- Two of these plates straddle the lift arms on each side of a monitor module and carry its pivot pins.
- Datum: the lower pin's axis. The upper pin is 400 mm above; both are 50 mm.
- Each pin has a keeper with two M8 screws, 46 mm apart vertically, 31.6 mm behind the pin.
- The module's front plate has its rear face 150.5 mm ahead.
- When lowered, the module rests on hull pads under the inner plate of each pair, 160 mm below the datum, from 115 mm ahead to 165 mm behind.
- A cable bundle crosses through an 80 mm grommet, 190 mm above the datum.
- Tank fillers begin 365 mm behind.
- Load: up to 20 kN on a pin, shared by the pair.
- Spray and heat. 120 a year.

One plate can hold both pins, the cable opening and the resting edge, so no separate brackets are needed. It is 12.7 mm S355, laser-cut, with the pin holes bored in line after welding. With 10 kN on one hole the pressure is 10 000 / (50 × 12.7) = 16 MPa.

The lower edge is straight and lies 160 mm under the lower pin, so the lowered module stands on the inner plates' edges and the lift cylinders can rest. The front edge meets the front plate over its full height of 670 mm, a long seam for the jet's moment.

The rear edge is 200 mm behind the pins, well short of the tank fillers. The top ends 110 mm above the upper pin, with its rear corner rounded to 90 mm. The grommet's hole sits on the pins' line, near mid-height between them, and leaves more than 100 mm of plate to either pin hole.

The part in build123d (millimetres):

```python
"""Module cheek, seen from the side: x runs to the rear, y up. The lower pin's axis, the datum, lies at (135, 920), not at the origin."""

from math import radians, sin, tan
from build123d import *

T10 = 9.53
T13 = 12.7
ARM_GAP = 400
LOW_FRONT = (135, 920)
TOP_FRONT = (LOW_FRONT[0], LOW_FRONT[1] + ARM_GAP)
PIN_D = 50
KEEPER = (25, 70)
KEEPER_SCREWS = 46
KEEPER_DEPTH = 6
KEEPER_ANGLES = {"tower": 180, "lift base": 90, "lift eye": 90, "module": 0, "blade": 0, "blade base": -90, "blade eye": 180, "lock": -90}
MODULE_Y = -25
MODULE_Z = 760
COLUMN_REAR = 335
MODULE_BACK = MODULE_Y + T10
CHEEK_TOP = 1430


def outline(points):
    """A face through (x, y) or (x, y, corner radius)."""
    spots, runs = [Vector(*p[:2]) for p in points], []
    for k, p in enumerate(points):
        at, radius = spots[k], p[2] if len(p) > 2 else 0
        back, on = (spots[k - 1] - at).normalized(), (spots[(k + 1) % len(spots)] - at).normalized()
        half = radians(back.get_angle(on)) / 2
        runs.append([at + back * radius / tan(half), at + (back + on).normalized() * (radius / sin(half) - radius), at + on * radius / tan(half)] if radius else [at])
    edges = []
    for run, after in zip(runs, runs[1:] + runs[:1]):
        edges += [Edge.make_three_point_arc(*run)] if len(run) == 3 else []
        edges += [Edge.make_line(run[-1], after[0])] if (run[-1] - after[0]).length > 1e-6 else []
    face = Face(Wire(edges))
    return face if face.normal_at().Z > 0 else -face


def holes(d, *points):
    with Locations(*points):
        Circle(d / 2, mode=Mode.SUBTRACT)


def keeper_place(name, d, at):
    """A keeper beside a pin of diameter d; its x points away from the pin."""
    return Location(at, KEEPER_ANGLES[name]) * Pos(d / 2 - KEEPER_DEPTH + KEEPER[0] / 2 + 0.1, 0)


def keeper_holes(name, d, *pins):
    holes(8, *[(keeper_place(name, d, at) * Pos(0, way * KEEPER_SCREWS / 2)).position for at in pins for way in (-1, 1)])


CHEEK_HOLE_AT = (LOW_FRONT[0], 1110)
HARNESS_HOLE = 80

with BuildPart() as cheek:
    with BuildSketch():
        add(outline([(MODULE_BACK, MODULE_Z), (COLUMN_REAR, MODULE_Z), (COLUMN_REAR, CHEEK_TOP, 90), (MODULE_BACK, CHEEK_TOP)]))
        holes(PIN_D, LOW_FRONT, TOP_FRONT)
        keeper_holes("module", PIN_D, LOW_FRONT, TOP_FRONT)
        holes(HARNESS_HOLE, CHEEK_HOLE_AT)
    extrude(amount=T13)

result = cheek.part
```
